An overhead canopy, 1100 mm wide and 105 mm high, needs its front closed. The lower edge hangs 1775 mm above the floor, level with a standing operator's head. At both sides the band continues flush into 1.2 mm side skins, which end 65 mm behind the canopy's front face. A roof and a ceiling sheet will be cut to follow its inner face and are welded to it at the top and bottom edges. It carries no load beyond a bump or a hand. The face is painted and in full view; 120 are made a year.

At head height the front corners must not be sharp, so the band wraps round them in one piece with a 50 mm outside radius. It is laser cut as a plain strip of 1.2 mm DC01, the thickness of the side skins, so that the joints come out flush. The corners are rolled, because a sharp press-brake fold can't give that radius.

After each corner the band runs straight for 65 - 50 = 15 mm before it meets the side skin. The butt weld then lies on flat sheet, where it can be ground without spoiling the curve.

The band is the full 105 mm high and has no flanges of its own. A flange would have to stretch or shrink round the rolled corners, so the roof and ceiling bring flanges on their straight edges instead. The cut edges are broken by 0.3 mm while the strip is flat, for the paint and for the operator.

The part in CadQuery (millimetres):

```python
"""Canopy band, drawn where it hangs: x from its middle, y backward from 65 mm ahead of its front face, z up from the floor."""

import cadquery as cq

WIDTH = 1100
HEIGHT = 1880
HALF = WIDTH / 2
SHEET = 1.2
EDGE_BREAK = 0.3  # brushed onto the cut edges of the outer sheets while they are flat
CORNER_R = 50
CANOPY_Y = 65
CANOPY_Z = 1775
BAND_Y = 130

INSIDE_R = CORNER_R - SHEET

# Bent sheet: along the outside, then back along the inside
band = (
    cq.Workplane("XY", origin=(0, 0, CANOPY_Z))
    .moveTo(-HALF, BAND_Y)
    .lineTo(-HALF, CANOPY_Y + CORNER_R)
    .tangentArcPoint((CORNER_R, -CORNER_R))
    .lineTo(HALF - CORNER_R, CANOPY_Y)
    .tangentArcPoint((CORNER_R, CORNER_R))
    .lineTo(HALF, BAND_Y)
    .lineTo(HALF - SHEET, BAND_Y)
    .lineTo(HALF - SHEET, CANOPY_Y + CORNER_R)
    .tangentArcPoint((-INSIDE_R, -INSIDE_R))
    .lineTo(-HALF + CORNER_R, CANOPY_Y + SHEET)
    .tangentArcPoint((-INSIDE_R, INSIDE_R))
    .lineTo(-HALF + SHEET, BAND_Y)
    .close()
    .extrude(HEIGHT - CANOPY_Z)
)

# Breaks the cut edges on both faces of the sheet, but not the short ones across its thickness
result = (
    band.faces("|Z or >Y")
    .edges()
    .filter(lambda edge: edge.Length() > 2 * SHEET)
    .chamfer(EDGE_BREAK)
)
```
